One of two opposed jaws that grip a 3 to 6 mm sprue with 28 N, 35 mm ahead of the pivot. With the pivot as datum, x forward and y outward, it turns on a 3 mm dowel in a slot 5.82 mm wide and swings 11.5 degrees from open until its tip meets the middle plane at y = -10. Open, it stands turned out 4 degrees, and a piston pushes its tail outward with 79 N at (-16.5, -0.7). A 6.3 mm spring pushes it outward at x = 5 with up to 36 N. Opening must end on the slot's floor, which passes y = -3.9 beside the pivot and slopes 14 degrees outward to the rear. The body's nose ends at x = 10.5 and reaches out to y = -6.75 there; the jaw must clear it when closed, and land on it if forced past the middle. The opposite jaw carries a feeler 3 mm thick that stands 1.6 mm proud at the tip and must not be pressed when the jaws close empty. The robot carries the jaw, so grams count; 1,500 a year.

Low mass and a worn pivot are the two concerns, so the jaw is milled from 7075-T6 bar and hard anodised all over, the pivot hole too. The hole is reamed to 3.05 mm and keeps about 0.02 mm of play after coating. At 5.7 mm thick the jaw has about 0.1 mm of play in its slot.

The tail is 5 mm deep; where its fillet toward the pivot begins, 79 N at 9.1 mm gives 30 MPa. A sharp inner corner there, which an end mill can't leave when it cuts the outline, would bear 34 MPa at 10.2 mm and raise it further, just where the stress is highest. So the corner has a 1.6 mm fillet like the neck's; the piston and the slot's floor leave room for it. A flat heel lands on the slot's floor when the jaw is open, and the neck's underside is then nearly square to the spring.

The gripping face leans 6 degrees, which brings it nearly parallel to the middle plane as the jaws close. It has 26 vees at 1 mm pitch. A groove 3.6 mm wide and 2 mm deep splits them into two rows and swallows the feeler with 0.4 mm to spare, while a sprue lying across still bridges it.

The part in CadQuery (millimetres):

```python
"""Plain jaw."""

from math import cos, radians, sin, tan
import cadquery as cq

PIVOT_Y = 10
LEAD_IN = 0.3
FLOOR_Y, FLOOR_ANGLE = 6.1, 14  # the slot's floor beside the pivot, measured from the middle plane; it rises to the rear
JAW_T, JAW_L = 5.7, 38.6
JAW_HOLE_D = 3.05  # reamed, hard anodised and greased: 0.02 of play on the stock dowel
PLAIN_OPEN = 4
BACK_Y, TAIL_L, TAIL_CHAMFER = 5.5, 23, (1.5, 1)
TAIL_Y, FLANK_X = 0.5, -6.3  # the face that the piston pushes
BOSS = [(-1.1, -3.5), (0.1, -3.5)]  # runs 0.1 off the slot's floor: pushed in on heel and boss, the jaw is in line for its pin
HEEL_X = (-5, -3.5)  # the heel's flat lands on the slot's floor and ends the opening
NECK, NECK_ANGLE = (1.2, -2.3), -3.5  # the opening spring's seat, square to it when the jaws are open
INNER_FILLET = 1.6  # at both ends of the neck, and where the tail's face meets the flank
TEETH_ANGLE, TOOTH_PITCH, TOOTH_DEPTH = 6, 1, 0.3
PLAIN_ROOT, PLAIN_TEETH, PLAIN_TIP_Y, PLAIN_TIP_CHAMFER = (12, -7.8), 26, 0.6, 1.3
RELIEF_W, RELIEF_DEPTH, RELIEF_START = 3.6, 2, 1.5  # takes the opposite jaw's feeler when the jaws close empty


def turned(point, angle, origin=(0, 0)):
    """A point turned by an angle and shifted to an origin."""
    c, s = cos(radians(angle)), sin(radians(angle))
    return origin[0] + point[0] * c - point[1] * s, origin[1] + point[0] * s + point[1] * c


def on_slope(start, angle, x):
    """The point at x on the line that leaves start at an angle."""
    return x, start[1] + (x - start[0]) * tan(radians(angle))


def neck_corner(root):
    """Where the neck meets the root face, which is square to the teeth."""
    gap = turned((NECK[0] - root[0], NECK[1] - root[1]), -NECK_ANGLE)[1]
    return turned((0, gap / cos(radians(TEETH_ANGLE - NECK_ANGLE))), TEETH_ANGLE, root)


def jaw_outline(open_angle, root, finger):
    """Tail, heel, boss and neck, which both jaws share, then the finger's corners from its root round to its back."""
    heel = [turned(on_slope((0, FLOOR_Y - PIVOT_Y), -FLOOR_ANGLE, x), -open_angle) for x in HEEL_X]
    corner = neck_corner(root)
    points = [(-TAIL_L + TAIL_CHAMFER[0], BACK_Y), (-TAIL_L, BACK_Y - TAIL_CHAMFER[1]), (-TAIL_L, TAIL_Y), (FLANK_X, TAIL_Y),
              *heel, *BOSS, NECK, corner, root, *finger]
    at_neck, at_corner, at_flank = [cq.selectors.NearestToPointSelector((*p, 0)) for p in (NECK, corner, (FLANK_X, TAIL_Y))]
    return (
        cq.Sketch()
        .polygon([*points, points[0]])
        .vertices(at_neck + at_corner + at_flank)
        .fillet(INNER_FILLET)
        .reset()
    )


def plain_jaw_outline():
    finger = [on_slope(PLAIN_ROOT, TEETH_ANGLE, JAW_L), (JAW_L, PLAIN_TIP_Y - PLAIN_TIP_CHAMFER), (JAW_L - PLAIN_TIP_CHAMFER, PLAIN_TIP_Y), (0, BACK_Y)]
    return jaw_outline(PLAIN_OPEN, PLAIN_ROOT, finger)


def tooth_gaps(root, count):
    """A row of 90 degree vees along the gripping edge."""
    row = cq.Plane(origin=(*root, 0), xDir=(*turned((1, 0), TEETH_ANGLE), 0), normal=(0, 0, 1))
    return (
        cq.Workplane(row)
        .pushPoints([(k * TOOTH_PITCH, 0) for k in range(1, count + 1)])
        .polygon(4, 2 * TOOTH_DEPTH)
        .extrude(JAW_T, both=True)
    )


outline, gaps = plain_jaw_outline(), tooth_gaps(PLAIN_ROOT, PLAIN_TEETH)
teeth = cq.Plane(origin=(*PLAIN_ROOT, 0), xDir=(*turned((1, 0), TEETH_ANGLE), 0), normal=(*turned((0, 1), TEETH_ANGLE), 0))
relief = (
    cq.Workplane(teeth)
    .center(RELIEF_START + JAW_L / 2, 0)
    .slot2D(JAW_L, RELIEF_W)
    .extrude(RELIEF_DEPTH, both=True)
)
jaw = (
    cq.Workplane("XY")
    .placeSketch(outline)
    .extrude(JAW_T / 2, both=True)
    .faces(">Z")
    .workplane(origin=(0, 0, 0))
    .hole(JAW_HOLE_D)
    .edges(cq.selectors.RadiusNthSelector(0))  # the pivot hole's rims
    .chamfer(LEAD_IN)
    .cut(gaps)
    .cut(relief)
)

result = jaw
```
